- Pivot for one swinging blade under a mower's cutting disc. The blade must swing right round without being clamped.
- Blade: hardened steel, 0.6 mm thick, 6 mm hole.
- Disc: M4 brass insert, 8 mm long and 5.6 mm across, flush with the disc's underside.
- A skid plate lies 8.4 mm below the disc's underside; at least 4 mm must stay free above it. The screw is removed through an 11 mm hole in that plate.
- The blade pulls outward with about 15 N at 2,300 rpm, with knocks from stones.
- Changed in the field with a hand tool; wet grass and sap.
- Five per mower: 100,000 a year, plus spares.

A plain screw would pinch the blade when tightened. This one has a shoulder, 5.5 mm across and 1.4 mm high, that seats on the brass insert. The blade keeps 0.5 mm of play round it and 0.8 mm along it, enough to swing with some dirt in the joint.

The head is 9 mm across, 1.5 mm wider all round than the blade's hole, and passes the 11 mm access hole. It is only 2 mm high, which leaves 5 mm above the skid plate. A 3 mm hexagon socket, 1.6 mm deep, needs no room beside the head.

The M4 end is 7 mm long, with a short undercut under the shoulder so that the shoulder can seat fully. The bore of the insert's thread is only 3.24 to 3.42 mm: with an undercut of 3.54 mm, about the size of the blank that the thread is rolled on, the shoulder could stop 0.7 mm short of the brass. So the undercut is 2.9 mm across, rolled in along with the thread. There the 15 N, 1.8 mm away, causes about 11 N/mm² of bending, so knocks decide, not speed.

Knocks can also work so short a screw loose, and a loose screw throws its blade. It goes in with medium thread locker, put on afresh at every blade change.

At 100,000 a year it is cold headed from stainless wire and the thread is rolled, with almost no waste.

The part in FreeCAD (millimetres):

```python
"""Blade screw, the way up it sits in the mower: thread up, head down. z = 0 is the head's face under the blade, 1.4 mm below the disc's underside."""

import math
import FreeCAD as App
import Part
from FreeCAD import Vector

SHOULDER_D, SHOULDER_H, BLADE_HEAD_D, BLADE_HEAD_H, BLADE_THREAD_L, BLADE_SOCKET = 5.5, 1.4, 9, 2, 7, (3, 1.6)


def turned(profile):
    """A profile of (r, z) revolved about the z axis."""
    points = [Vector(r, 0, z) for r, z in profile]
    face = Part.Face(Part.makePolygon(points + points[:1]))
    return face.revolve(Vector(0, 0, 0), Vector(0, 0, 1), 360)


def blade_screw_profile():
    r, top = BLADE_HEAD_D / 2, SHOULDER_H + BLADE_THREAD_L
    return [(0, -BLADE_HEAD_H), (r - 0.6, -BLADE_HEAD_H), (r, -BLADE_HEAD_H + 0.6), (r, 0), (SHOULDER_D / 2, 0), (SHOULDER_D / 2, SHOULDER_H), (1.45, SHOULDER_H), (1.45, SHOULDER_H + 0.7), (2, SHOULDER_H + 0.9), (2, top), (0, top)]  # the undercut clears the bore of the insert's thread


screw = turned(blade_screw_profile())

socket_r = BLADE_SOCKET[0] / 2 / math.cos(math.pi / 6)
corners = [Vector(socket_r * math.cos(k * math.pi / 3), socket_r * math.sin(k * math.pi / 3), -BLADE_HEAD_H) for k in range(6)]
socket = Part.Face(Part.makePolygon(corners + corners[:1])).extrude(Vector(0, 0, BLADE_SOCKET[1]))

result = screw.cut(socket)
Part.show(result)
```
